Please design the tyre for a small four-wheel car that steers by skidding. It has to grip smooth classroom floors, yet scrub sideways every time the car turns.

The outside diameter is fixed at 47 mm by the axle height. The rim is 38 mm in diameter and 8.4 mm wide, with edges rounded at 0.7 mm. Measured from the rim's mid-plane, the car's deck begins 7 mm inboard, and on the outboard side two nuts start at 4.3 mm and reach a radius of 16.5 mm. The tyre must clear all of them.

Normal load is 1 N a wheel, but a hand on the car can put 50 N on one, with 40 N sideways. Pupils fit and change tyres with bare hands, without glue. We need 20,000 a year.

Without glue, the tyre has to hold itself on the rim, so it is a channel that wraps round it. The channel is moulded at 36.8 mm for a 38 mm rim, a stretch of about 3%. Lips 1.8 mm thick close over both sides of the rim against the sideways scrub. They leave an opening of 33.4 mm, which clears the nuts by 0.2 mm and stretches by 14% to pass over the rim, easy for fingers.

The width is 12 mm, which leaves 1 mm to the deck. The tread has 30 pitches of four slanted blocks, 1.1 mm deep, in a zigzag across the width. Rounded shoulders ease the scrub.

I choose natural rubber for its grip and its stretch, and press and cure it in a mould. Four segments form the tread and draw outward. They form the outside at 46 mm, and the part is drawn so, as it leaves the mould: the rim pushes the channel out by 0.6 mm all round and the tread by about 0.5 mm, which brings the outside to 47 mm on the car. A tyre pressed at 47 mm would stand at about 48 mm. The channel is an undercut, but the warm tyre needs only 10% of stretch to strip off the core.

The part in CadQuery (millimetres):

```python
"""Tyre."""

import cadquery as cq

TYRE_D = 47  # on the rim
TYRE_W, TYRE_BORE = 12, 33.4
TYRE_STRETCH, TREAD_STRETCH = 1.2, 1  # the tyre is drawn as moulded; the rim widens its channel and its tread by so much
TREAD_DEPTH, TREAD_PITCHES, CROWN_W, SHOULDER_DROP, SHOULDER_IN = 1.1, 30, 8, 0.6, 0.2
TREAD_ROWS = [(0.25, 2.7, 3.1, 1.5, -1.5), (3.2, 6, 3.4, -1.4, 0.9)]  # from z, to z, block length, its middle at either z
RIM_D, RIM_W = 38, 8.4  # under the tyre
RIM_LIP_R = 0.7
LEAD_IN = 0.4


def tyre_room():
    """The channel inside the tyre, and its opening."""
    channel = cq.Workplane("XY").cylinder(RIM_W, (RIM_D - TYRE_STRETCH) / 2).edges("%CIRCLE").fillet(RIM_LIP_R)
    return channel.union(cq.Workplane("XY").cylinder(TYRE_W, TYRE_BORE / 2))


crown, half = (TYRE_D - TREAD_STRETCH) / 2, TYRE_W / 2
base = crown - TREAD_DEPTH
edge, shoulder = half - SHOULDER_IN, crown - SHOULDER_DROP

# the upper half of the tread's surface, with a round shoulder
envelope = (
    cq.Workplane("XZ")
    .moveTo(crown, 0)
    .lineTo(crown, CROWN_W / 2)
    .tangentArcPoint((shoulder, edge), relative=False)
    .lineTo(base - 1, edge)
    .lineTo(base - 1, 0)
    .close()
    .revolve(360, (0, 0, 0), (0, 1, 0))
)

# four slanted blocks in a zigzag
blocks = cq.Workplane("YZ").workplane(offset=base - 0.6)
for z0, z1, length, u0, u1 in TREAD_ROWS:
    blocks = blocks.polyline(
        [(u0 - length / 2, z0), (u0 + length / 2, z0), (u1 + length / 2, z1), (u1 - length / 2, z1)]
    ).close()
blocks = blocks.extrude(2 * TREAD_DEPTH)
pitch = envelope.intersect(blocks).mirror("XY", union=True)

tread = (
    cq.Workplane("XY")
    .polarArray(0, 0, 360, TREAD_PITCHES)
    .eachpoint(lambda loc: pitch.val().moved(loc))
)

tyre = (
    cq.Workplane("XY")
    .cylinder(TYRE_W, base)
    .cut(tyre_room())
    .faces("<Z or >Z")
    .edges(cq.selectors.RadiusNthSelector(0))
    .fillet(LEAD_IN)
    .union(tread)
)

result = tyre
```
